The nose of a small robot car rests on a passive roller made of two identical parts joined at mid-length; design that part. The roller's axis is level, 6.5 mm above the floor. It turns in two forks whose inner faces are 10.9 mm each side of the middle and which are 3 mm thick. Each fork has a 3.0 mm round seat, entered from below through a springy 2.6 mm throat that can open by 0.2 mm.

Around the middle the carrier leaves a radius of 7.1 mm free, shrinking to 2.7 mm next to the forks. The roller usually carries a fraction of a newton, but 19 N when a child leans on the car. It rolls forward and back, and is dragged sideways in turns, so it must slide easily over mat edges. 100,000 parts a year are needed.

Sideways dragging rules out a cylinder with edges, so the middle is a ball of 13 mm that curves down to a 4.2 mm neck. The neck's shoulder, 10.6 mm out, runs against the fork with 0.3 mm to spare.

The stub is 2.8 mm, which passes the throat with 0.2 mm of spring and then turns with 0.2 mm of play. Half of 19 N, acting 1.55 mm from the neck, bends it with 15 N mm, or about 7 MPa. ABS carries that, and it welds well.

A solid 13 mm ball would sink as it cools, so it is moulded as a hollow half with a 2 mm wall, open at the equator. Two tongues and two rebates, each about a quarter of the way round, alternate on the rim. Any two halves therefore fit and centre each other, and one mould makes both. A small ridge on each tongue melts in the ultrasonic weld.

The part in build123d (millimetres):

```python
"""Roller half. It stands on end here: z is the roller's axis, level in the car, and z = 0 is mid-length, where the halves meet."""

from math import cos, radians, sin
from build123d import *

BALL_D = 13
BALL_ANGLE = 46
WAIST_D = 5
WAIST_Z = 8.4
NECK_D = 4.2
NECK_Z = 10.6
STUB_D, STUB_END = 2.8, 13.4
BALL_WALL, TONGUE_W, TONGUE_H, WELD_RIDGE, CORE_TIP_D, CORE_Z = 2, 0.9, 1, 0.35, 1.4, 9.2


def polar(r, angle):
    return r * cos(radians(angle)), r * sin(radians(angle))


def roller_flank(gap=0):
    """The roller's outline from its equator to its neck, as (radius, z)."""
    ball = BALL_D / 2 + gap
    with BuildLine() as flank:
        dome = CenterArc((0, 0), ball, 0, BALL_ANGLE)
        cove = TangentArc(dome @ 1, (WAIST_D / 2 + gap, WAIST_Z), tangent=dome % 1)
        Line(cove @ 1, (NECK_D / 2 + gap, NECK_Z))
    return flank.line


room, lead_in = BALL_D / 2 - BALL_WALL, 0.3
with BuildPart() as half:
    with BuildSketch(Plane.XZ) as section:
        with BuildLine():
            add(roller_flank())
            Polyline((NECK_D / 2, NECK_Z), (STUB_D / 2, NECK_Z), (STUB_D / 2, STUB_END - lead_in), (STUB_D / 2 - lead_in, STUB_END), (0, STUB_END),
                     (0, CORE_Z), (CORE_TIP_D / 2, CORE_Z), (CORE_TIP_D / 2 + 0.4, BALL_D / 2), polar(room, BALL_ANGLE))
            RadiusArc(polar(room, BALL_ANGLE), (room, 0), room)
            Line((room, 0), (BALL_D / 2, 0))
        make_face()
        fillet(section.vertices().sort_by_distance((STUB_D / 2, NECK_Z, 0))[0], 0.2)
    revolve(axis=Axis.Z)
    # Two tongues and two rebates: like halves locate each other. The ridge on each tongue melts in the ultrasonic weld
    for start in (0, 180):
        with BuildSketch(Plane.XZ.rotated((0, 0, start + 3))):
            Polygon((room, 0), (room, -TONGUE_H), (room + TONGUE_W / 2, -TONGUE_H - WELD_RIDGE), (room + TONGUE_W - 0.1, -TONGUE_H), (room + TONGUE_W, 0), align=None)
        revolve(axis=Axis.Z, revolution_arc=84)
        with BuildSketch(Plane.XZ.rotated((0, 0, start + 90))):
            Polygon((0, 0), (room + TONGUE_W + 0.1, 0), (room + TONGUE_W, TONGUE_H + 0.1), (0, TONGUE_H + 0.1), align=None)
        revolve(axis=Axis.Z, revolution_arc=90, mode=Mode.SUBTRACT)

result = half.part
```
